The upper surface of a tapered bay at a model aircraft's left wingtip needs a covering, three a year. The bay runs 117 mm from an inner rib to an outer one.

At the inner rib the surface runs through these corners, as station, height and radius: (0,0), (0,12,R25), (22,35,R90), (70,55,R230), (160,68,R450), (290,55,R700), (410,30,R700), (530,-6.5). At the outer rib the corners are scaled to 95% about the rear end, with their radii kept, so the trailing edge stays straight. There the edge is about 3.4 mm deep.

The inner border meets the next covering on a tape that reaches 10 mm into the bay. The bay's lower covering goes on first: it runs up round the nose, 8 to 9 mm under this one's front border, and up behind the trailing edge. A flat fence closes the outer rib's face. An aileron hinge, 16 mm wide, leaves the trailing edge 75 mm from the inner rib. The air lifts the surface with up to 330 Pa.

A covering here must add almost no mass and pull tight over open ribs, so I use 0.05 mm iron-on PET film. Straight lines join the two rib shapes and, as the corners are scaled about one point, they all but meet far beyond the tip. The surface is thus nearly a cone, which lets a flat, laser-cut sheet follow the bay when it is ironed on.

Air at 330 Pa lifts about 20 N from the bay. Spread over an edge of some 1.27 m, that is 16 N per metre. To keep the rear and outer borders from peeling, they are turned round the frame. At the rear, the film runs down behind the trailing edge and 6 mm forward underneath. At the outer rib, a 6 mm margin is turned down between stations 40 and 480, where the fence traps it.

An 18 mm notch in the rear margin leaves 1 mm on each side of the hinge.

CAD program (build123d, mm):

```python
"""Left tip top film."""

import math
from functools import cache
from build123d import *

PLY = 3
FILM = 0.05
MARGIN = 6  # by which a skin is turned round its frame's edge and ironed down
WING_LAP = 15
BOND = 0.1  # glue line under the film
UNDER = FILM + BOND
PLAY = 0.2
CHORD, EDGE_H = 530, -10
WING_TOP = [(0, 0), (0, 12, 25), (22, 35, 90), (70, 55, 230), (160, 68, 450), (290, 55, 700), (410, 30, 700), (CHORD, EDGE_H + 3.5)]
WING_BOTTOM = [(CHORD, EDGE_H), (295, 17, 650), (195, 14, 650), (55, -10, 450), (0, -9, 8), (0, 0)]
KINK_X, FENCE_X = 850, 967
TIP_X = FENCE_X - BOND
TIP_SCALE = 0.95  # in the last bay the leading edge sweeps back
MAIN_SPAR = (120, 36)
MAIN_SPAR_D = 25
REAR_SPAR, REAR_SPAR_D = (320, 29), 12
EDGE_W = 24
TIP_MARGINS = (40, 480)  # the stations between which the skins are turned over the tip rib
HINGE_W = 16
AILERON_X = 701
AILERON_HINGE_PITCH = 224
CUT = Mode.SUBTRACT


def inset(corners, depth):
    """The chain that runs depth inside this one."""
    points = [Vector(*c[:2]) for c in corners]
    ways = [(b - a).normalized() for a, b in zip(points, points[1:])]
    moved = []
    for corner, point, a, b in zip(corners, points, ways[:1] + ways, ways + ways[-1:]):
        at = point + Vector(a.Y + b.Y, -a.X - b.X) * (depth / (1 + a.dot(b)))
        moved.append((at.X, at.Y, *(r + depth * math.copysign(1, a.cross(b).Z) for r in corner[2:])))
    return moved


def at_tip(corners, x=TIP_X):
    """Scaled about its rear end, so that one section of trailing edge fits all along."""
    scale, rear = 1 - (1 - TIP_SCALE) * (x - KINK_X) / (TIP_X - KINK_X), max(corners)[1]
    return [(CHORD + (s - CHORD) * scale, rear + (h - rear) * scale, *r) for s, h, *r in corners]


def lapped(bottom, top, angle):
    """The lower skin runs on round the nose, under the upper one."""
    _, (s, h, radius), onward = inset(top, FILM)[:3]
    back, rise = radius * math.tan(math.radians(angle) / 2), math.radians(90 - angle)
    h += back - radius * math.tan(math.radians(90 - heading((s, h), onward)) / 2)
    return [*bottom[:-2], (s, *bottom[-2][1:]), (s, h, radius), (s + (back + 0.2) * math.cos(rise), h + (back + 0.2) * math.sin(rise))]


def contour(corners):
    points = [Vector(*c[:2]) for c in corners]
    with BuildLine() as line:
        last = points[0]
        for corner, before, point, after in zip(corners[1:], points, points[1:], points[2:]):
            a, b = (point - before).normalized(), (after - point).normalized()
            back = sum(corner[2:]) * math.tan(math.radians(a.get_angle(b)) / 2)
            Line(last, point - a * back)
            last = point + b * back
            if back:
                TangentArc(point - a * back, last, tangent=a)
        Line(last, points[-1])
    return line.wire()


def area(*chains):
    """What the chains enclose, each joined to the next by a straight line."""
    with BuildSketch() as sketch:
        with BuildLine():
            for chain, following in zip(chains, chains[1:] + chains[:1]):
                add(contour(chain))
                if math.dist(chain[-1][:2], following[0][:2]) > 1e-6:
                    Line(chain[-1][:2], following[0][:2])
        make_face()
    return sketch.sketch


def heading(a, b):
    return math.degrees(math.atan2(b[1] - a[1], b[0] - a[0]))


def spot(station, height, angle=0):
    return Location((station, height), angle)


def span(x0, x1, y0, y1, radius=0):
    """A rectangle by its edges."""
    with BuildSketch() as sketch:
        with Locations(((x0 + x1) / 2, (y0 + y1) / 2)):
            RectangleRounded(abs(x1 - x0), abs(y1 - y0), radius) if radius else Rectangle(abs(x1 - x0), abs(y1 - y0))
    return sketch.sketch


def discs(centres, diameter):
    with BuildSketch() as sketch:
        with Locations(*centres):
            Circle(diameter / 2)
    return sketch.sketch


def film_section(corners):
    return area(corners, inset(corners, FILM)[::-1])


def edge_spot(bottom):
    """On the flat underside, at the trailing edge."""
    return spot(*bottom[0], heading(bottom[1], bottom[0]))


def on_edge(bottom, *points):
    return [tuple((edge_spot(bottom) * Pos(*point)).position)[:2] for point in points]


def edge_height(top, bottom, aft):
    """Of the top chain's last straight above the underside, so far aft of the trailing edge."""
    a, b = ((edge_spot(bottom).inverse() * Pos(*corner[:2])).position for corner in top[-2:])
    return b.Y + (aft - b.X) * (b.Y - a.Y) / (b.X - a.X)


def turned_up(bottom):
    """The lower skin's margin runs up the back of the trailing edge."""
    return [*on_edge(bottom, (UNDER, PLY), (UNDER, 0)), *bottom[1:]]


def turned_under(top, bottom):
    """The upper skin's margin runs down over that, and forward under the lower skin."""
    aft = UNDER + FILM
    return [*top[:-1], *on_edge(bottom, (aft, edge_height(top, bottom, aft)), (aft, -FILM), (-MARGIN, -FILM))]


def side_margin(corners, x, first, last):
    """The part of a skin that is turned in over an end rib, from x outward and between two stations."""
    with BuildPart() as part:
        with BuildSketch(Plane.YZ.offset(x)):
            add(area(inset(corners, FILM / 2), inset(corners, MARGIN)[::-1]))
            add(span(first, last, -200, 200), mode=Mode.INTERSECT)
            add(spar_holes(), mode=CUT)
        extrude(amount=FILM)
    return part.part


def spar_holes():
    with BuildSketch() as sketch:
        add(discs([MAIN_SPAR], MAIN_SPAR_D + PLAY))
        add(discs([REAR_SPAR], REAR_SPAR_D + PLAY))
    return sketch.sketch


AILERON_HINGES = [AILERON_X + k * AILERON_HINGE_PITCH for k in (-1, 0, 1)]


def wing_skins(x):
    """The chains of the top and the bottom skin at x, margins and all."""
    top, bottom = (at_tip(chain, max(x, KINK_X)) for chain in (WING_TOP, WING_BOTTOM))
    return {"top": turned_under(top, bottom), "bottom": turned_up(lapped(bottom, top, WING_LAP))}


TIP_SPAN = TIP_X + FILM - KINK_X


def hinge_notches(x0):
    """Out of the rear margins of a film that begins at x0."""
    with BuildPart() as part:
        for x in AILERON_HINGES:
            with BuildSketch(Plane.YZ.offset(x - x0)):
                with Locations(edge_spot(WING_BOTTOM)):
                    add(span(0, EDGE_W, -MARGIN, MARGIN))
                    add(span(-EDGE_W, 0, -MARGIN, 0))
            extrude(amount=HINGE_W / 2 + 1, both=True)
    return part.part


def lofted_film(*sections):
    """sections: x and the chain there."""
    with BuildPart() as part:
        for x, chain in sections:
            with BuildSketch(Plane.YZ.offset(x)):
                add(film_section(chain))
        loft(ruled=True)
    return part.part


def tip_film(face, corners):
    """Its outer margin is turned over the tip rib, where the fence shuts it in."""
    with BuildPart() as part:
        add(lofted_film(*((x, wing_skins(KINK_X + x)[face]) for x in (0, TIP_SPAN))))
        add(side_margin(at_tip(corners), TIP_SPAN - FILM, *TIP_MARGINS))
        add(hinge_notches(KINK_X), mode=CUT)
    return part.part


@cache
def make_left_tip_top_film():
    return tip_film("top", WING_TOP)


result = make_left_tip_top_film()
```
